- Job: brace a horizontal slide bed against the upright carriage plate that lifts it, so that the bed can't rock to front or rear. Two are used, 60 mm apart.
- Datum: the corner where the carriage's rear face meets the bed's underside.
- Carriage plate: holes for M5 screws from its front, 20 and 45 mm below the corner; 4.6 mm of metal under the heads.
- Bed: one hole for an M5 screw from above, 22 mm behind the corner; again 4.6 mm under the head.
- Load: 150 N upward pull at the bed's screw, when someone leans on the bed's far side.
- Room: from this part's middle, a nut block stands 14 mm to one side and a wall 20 mm to the other. A motor stands 62 mm behind the corner.
- Moves with the lift, which must stay light.
- Quantity: 80 a year.

The pull acts 22 mm behind the carriage and makes 3.3 N m, so a simple gusset is enough. I mill it from 10 mm 6061 plate. That thickness leaves 2.5 mm of wall each side of an M5 thread and stays well inside the room at both sides.

It is 60 mm high, which puts both carriage screws inside it with 12.5 mm of metal below the lower one. At the top it is 31 mm deep, 9 mm past the bed's screw. It keeps that depth for 20 mm, then slopes in to 18 mm at the foot, where there is less moment to carry.

All three threads are 13 mm deep. An M5 × 16 screw with 4.6 mm under its head engages 11.4 mm, more than twice its diameter, as aluminium threads need. The two faces that meet the corner are milled square to each other, because they set the bed's angle.

The model, in CadQuery:

```python
"""Lift web. The corner where carriage and bed meet is at y = 7, z = 132; y points to the rear and z up."""

import cadquery as cq

PITCH = {3: 0.5, 4: 0.7, 5: 0.8, 6: 1, 8: 1.25}
TAP_DRILL = {3: 2.5, 4: 3.3, 5: 4.2, 6: 5, 8: 6.8}
BLOCK_12 = (27, 35, 3, 13, 15, 20, 3.5)
WALL = 10
COLUMN_Y = -26
LIFT_FACE = COLUMN_Y + WALL + BLOCK_12[3]
LIFT_TOP = 132
WEB_SCREWS_Z, WEB_BED_Y = (87, 112), 29


def tapped(body, plane, spots, size, depth):
    """Blind threaded holes at spots on a plane whose normal points out of the part."""
    return (
        body.copyWorkplane(cq.Workplane(plane))
        .pushPoints(spots)
        .cboreHole(TAP_DRILL[size], size, depth, depth + 2 * PITCH[size])
    )


root = LIFT_FACE + WALL
front = cq.Plane.named("XZ", origin=(0, root, 0))
top = cq.Plane.named("XY", origin=(0, 0, LIFT_TOP))

part = (
    cq.Workplane("YZ")
    .polyline([(root, 72), (root + 18, 72), (38, 112), (38, LIFT_TOP), (root, LIFT_TOP)])
    .close()
    .extrude(WALL / 2, both=True)
)
part = tapped(part, front, [(0, z) for z in WEB_SCREWS_Z], 5, 13)
part = tapped(part, top, [(0, WEB_BED_Y)], 5, 13)

result = part
```
